The compressed-air fittings of a palletizing robot should be built and leak-tested on the bench, then go onto the cabinet as one unit. Design what they are mounted on; we make 200 a year.

Positions are (across, up) in mm: across from the middle of the plate's space on the cabinet, up from the line of the air ports.

- **Cabinet:** flat 2 mm sheet with M4 nuts, flush with its face, at (−96, ±44) and (50, ±44).
- **Service unit, about 0.6 kg:** its 4 mm bracket takes M4×8 screws at (−1.5, ±36). At the height of the cabinet's nuts the unit keeps between −73 and 34 across.
- **Valve block, about 0.6 kg:** its 8 mm foot, from 60 to 136 across and 62 high, takes M4×12 screws at (66, ±24). It may overhang to the right.

Screws must not touch the cabinet's paint behind. People turn knobs and pull on hoses here, so allow 100 N in any direction. Space on the cabinet is 260 × 130. Indoor air, occasional drips.

A flat plate is enough: the loads are small and the cabinet backs it. I laser-cut 5 mm aluminium 6061, 230 × 110 with 4 mm corners, then drill and tap it, and powder-coat it with the four threads plugged.

The screws set the thickness. Both kinds reach 4 mm past what they clamp, so in a 5 mm plate they end 1 mm short of the cabinet's paint. The valve block's screws work hardest: 100 N pulled outward at the right end of its foot tips it on the left edge, 76 mm away and only 6 mm from the screws. That is 100 × 76 / 6 = 1270 N, or about 630 N on each. Four millimetres of M4 thread in this alloy hold over 4000 N, which is ample.

The four tapped holes go right through, which is simpler to tap than a blind hole in thin plate. The four 4.5 mm holes for the cabinet's nuts sit near the upper and lower edges, outside both units, so a key reaches them with everything mounted. The valve block's foot overhangs on the right, where nothing is screwed, so the plate can end at 115.

The part in CadQuery (millimetres):

```python
"""Air plate."""

import cadquery as cq

CLEAR = {4: 4.5}  # ISO 273

AIR_PLATE = dict(w=230, h=110, t=5)
AIR_PLATE_SCREWS = [(x, y) for x in (-96, 50) for y in (-44, 44)]
AIR = dict(manifold=98)
SERVICE_SCREWS = [(-1.5, side * 36) for side in (-1, 1)]
MANIFOLD_SCREWS = [(AIR["manifold"] - 32, side * 24) for side in (-1, 1)]

plate = (
    cq.Workplane("XY")
    .box(AIR_PLATE["w"], AIR_PLATE["h"], AIR_PLATE["t"], centered=(True, True, False))
    .edges("|Z")
    .fillet(4)
)

# M4 threads, at their nominal diameter
plate = (
    plate.faces(">Z")
    .workplane(origin=(0, 0, AIR_PLATE["t"]))
    .pushPoints(SERVICE_SCREWS + MANIFOLD_SCREWS)
    .hole(4)
)

# M4 clearance holes
plate = (
    plate.faces(">Z")
    .workplane(origin=(0, 0, AIR_PLATE["t"]))
    .pushPoints(AIR_PLATE_SCREWS)
    .hole(CLEAR[4])
)

result = plate
```
